Behind the tower of our dredge sit a battery and a control box. They need a lid that one person lifts and that stays where it's left. Datum is the hinge axis, y aft. Four friction hinges, 64 N m together, sit at 150 and 300 mm each side of centre. Each has two M6 screws 30 mm either side of its own middle, 45 mm aft of the axis. A stiffener lies on the hinge leaves, and the lid rests on it 14 mm above the axis. The housing is 884 mm wide, and 2 mm cheeks will be welded under the lid's edges, outside the housing. The lid swings from 40 degrees below level (shut) to 12 above, where its front edge stops against a beam whose upright face stands 22 mm forward of the axis. Shut, it must reach at least 600 mm below the axis without standing more than 560 mm aft. Rain and sun; 20 a year.

Shut at 40 degrees, a flat lid of this length would stand about 670 mm aft and hang only some 540 mm down. One crease solves both: 26 degrees, 420 mm from the axis, followed by 440 mm of tail. The shut lid then reaches 660 mm down and 510 mm aft.

The sheet is 2 mm aluminium 5052-H32, laser cut and folded once at a 150 mm radius, then powder coated once the cheeks and the stiffener are welded to it. At 879 x 892 mm it weighs 4.2 kg. With its centre about 0.41 m out, that is 17 N m on the hinges, a quarter of what they hold. The rest is for cheeks, stiffener and wind.

Its width of 892 mm overhangs the housing by 4 mm a side: 2 for the cheek and 2 for running clearance. Eight 6.6 mm holes take the hinge screws, which clamp lid, stiffener and leaf together. The sheet starts 19 mm forward of the axis, so that its front edge meets the beam at 12 degrees.

CAD program (build123d, mm):

```python
"""Flap. Drawn about its hinge."""

import math
from build123d import *

SIDES = (1, -1)
CLEAR = {3: 3.4, 4: 4.5, 5: 5.5, 6: 6.6, 8: 9, 10: 11, 12: 13.5, 16: 17.5, 20: 22}


def sin(degrees):
    return math.sin(math.radians(degrees))


def cos(degrees):
    return math.cos(math.radians(degrees))


POST_BOX = (60, 60, 6, 9)
POST_X = 410
TOWER_OUT = POST_X + POST_BOX[0] / 2
HOOD_T = 2
CREASE_R = 150
HOOD_OUT = TOWER_OUT + HOOD_T
HINGE_XS = (300, 150, -150, -300)
HINGE_RISE = 14
HINGE_SCREW = 30
HINGE_SCREW_XS = [x + s * HINGE_SCREW for x in HINGE_XS for s in SIDES]
FLAP_HALF = HOOD_OUT + 4
FLAP_BEND = 26
FLAP_MID = HINGE_RISE + HOOD_T / 2
FLAP_LINE = [(-19, FLAP_MID), (420, FLAP_MID), (420 + 440 * cos(FLAP_BEND), FLAP_MID - 440 * sin(FLAP_BEND))]
FLAP_SCREW = 45


def outline(points, radius=0):
    """A polygon; radius rounds all of its corners, or those that a dict names by their number."""
    with BuildSketch() as shape:
        with BuildLine():
            Polyline(*points, close=True)
        make_face()
        for k, r in (radius if isinstance(radius, dict) else dict.fromkeys(range(len(points)), radius)).items():
            if r:
                fillet(shape.vertices().sort_by_distance((*points[k], 0))[0], r)
    return Sketch([face if face.normal_at().Z > 0 else -face for face in shape.faces()])


def strip_section(line, bends, thickness):
    """The section of a bent sheet, from the line through its middle and the inside radius of each bend."""
    points = [Vector(p) for p in line]
    normals = [(b - a).normalized().rotate(Axis.Z, 90) for a, b in zip(points, points[1:])]
    mitres = [(m + n) / (1 + m.dot(n)) for m, n in zip([normals[0], *normals], [*normals, normals[-1]])]
    left, right = ([(q.X, q.Y) for q in (p + m * s * thickness / 2 for p, m in zip(points, mitres))] for s in SIDES)
    radii = {}
    for k, radius in enumerate(bends, 1):
        turns_left = normals[k - 1].cross(normals[k]).Z > 0
        radii[k], radii[2 * len(line) - 1 - k] = radius + thickness * (not turns_left), radius + thickness * turns_left
    return outline(left + right[::-1], radii)


with BuildPart() as flap:
    extrude(Plane.YZ * strip_section(FLAP_LINE, (CREASE_R,), HOOD_T), FLAP_HALF, both=True)
    with Locations(*[(x, FLAP_SCREW, FLAP_MID) for x in HINGE_SCREW_XS]):
        Hole(CLEAR[6] / 2, 5)

result = flap.part
```
